A small battery vehicle carries its batteries in a sunk well, 150 mm clear inside, and this part is the well's long wall, left or right; 120 are needed a year. Measured from the middle of the well and up from the floor, its inner face stands at x 75, cross members close on it at y ±247, a bulkhead stands at y −259 up to 189, and the deck lies at 229 with M6 screws at x 88, y −208, 0 and 208. A welded-in battery tray has its underside at 26 and its ends up to 135, two cable clips take M5 screws at y ±160, 137 up, and in a collision the bulkhead pushes lengthwise with 2,750 N between 44 and 62 up.

Wall and deck support can be one sheet, so I laser-cut 3 mm S235 and fold it once. The wall is 206 high and the flange reaches out to x 100 under the deck.

Between the cross members the sheet is 494 long. Below 135 it runs 12 further to meet the bulkhead. Only the front needs that, but with a nose at each end the same piece, turned round, makes the opposite wall. The collision load over the 18 mm height gives 2,750 / (3 x 18) = 51 MPa.

The lower edge is at 23, which leaves 3 mm below the tray for a fillet weld. An M6 thread would find only three turns in this sheet, so three 8.7 mm holes take clinch nuts, and two of 6.4 mm do the same for the M5 clips. The flange holes start under 3 mm from the bend and are drilled after folding.

CAD program (FreeCAD, mm):

```python
"""Well side."""

import math

import FreeCAD as App
import Part
from FreeCAD import Vector

SHEET = 2  # panels
STOUT, STOUT_R = 3, 3  # battery well, gussets and electrics plate, and their inner bend radius
CLINCH = {4: (5.4, 7.9, 2), 5: (6.4, 8.7, 2), 6: (8.7, 11, 4)}  # self-clinching nuts: hole, body, height
DECK_W = 490
DECK_T = 6
DECK_Z = 235
OVERHANG = 3
FRAME_Z = DECK_Z - DECK_T
BODY_X = DECK_W / 2 - OVERHANG
FRAME_X = BODY_X - SHEET
BOX_L = 204
HOOD_PLAY = 2
POST_L = 25
POST_W = 20
FRONT_POST = (FRAME_X - HOOD_PLAY - POST_W / 2, 203.5)
RAIL_FROM = FRONT_POST[1] + POST_L / 2
MIDDLE_Y = 710
WELL_W = 150
WELL_Y = (RAIL_FROM + MIDDLE_Y) / 2
WELL_X, WELL_SCREW_X, WELL_SCREW_PITCH = WELL_W / 2 + STOUT, 88, 208
WELL_FLANGE_X = 100
WELL_Z = 23
WELL_END_Z = 135
CLIP_Z = 155
CLIP_PITCH = 320
CLIP_REACH = 18
LEFT = Vector(1, 0, 0)

CLIP_Y = [WELL_Y + way * CLIP_PITCH / 2 for way in (-1, 1)]


def folded(wall, bottom, top, end, y, thickness, radius):
    """The section, at y, of a sheet bent from a wall into a flange; wall and top are its outer faces."""
    outer = radius + thickness
    x, z = wall + outer, top - outer  # centre of the bend

    def on_bend(r):
        return Vector(x - r * math.sqrt(0.5), y, z + r * math.sqrt(0.5))

    a = Vector(wall, y, bottom)
    b = Vector(wall, y, z)
    c = Vector(x, y, top)
    d = Vector(end, y, top)
    e = Vector(end, y, top - thickness)
    f = Vector(x, y, top - thickness)
    g = Vector(wall + thickness, y, z)
    h = Vector(wall + thickness, y, bottom)
    curves = [
        Part.LineSegment(a, b),
        Part.Arc(b, on_bend(outer), c),
        Part.LineSegment(c, d),
        Part.LineSegment(d, e),
        Part.LineSegment(e, f),
        Part.Arc(f, on_bend(radius), g),
        Part.LineSegment(g, h),
        Part.LineSegment(h, a),
    ]
    return Part.Face(Part.Wire([curve.toShape() for curve in curves]))


wall = WELL_X - STOUT
reach = MIDDLE_Y - WELL_Y
section = folded(wall, WELL_Z, FRAME_Z, WELL_FLANGE_X, -reach, STOUT, STOUT_R)
side = section.extrude(Vector(0, 2 * reach, 0))

nose = WELL_Y - BOX_L  # reaches the bulkhead; there is one at each end, so that the piece fits either side
side = side.fuse(Part.makeBox(STOUT, 2 * nose, WELL_END_Z - WELL_Z, Vector(wall, -nose, WELL_Z))).removeSplitter()

holes = [
    Part.makeCylinder(CLINCH[6][0] / 2, STOUT + 2, Vector(WELL_SCREW_X, i * WELL_SCREW_PITCH, FRAME_Z - STOUT - 1))
    for i in (-1, 0, 1)
]
holes += [
    Part.makeCylinder(CLINCH[5][0] / 2, STOUT + 2, Vector(wall - 1, y - WELL_Y, CLIP_Z - CLIP_REACH), LEFT)
    for y in CLIP_Y
]

result = side.cut(holes)
Part.show(result)
```
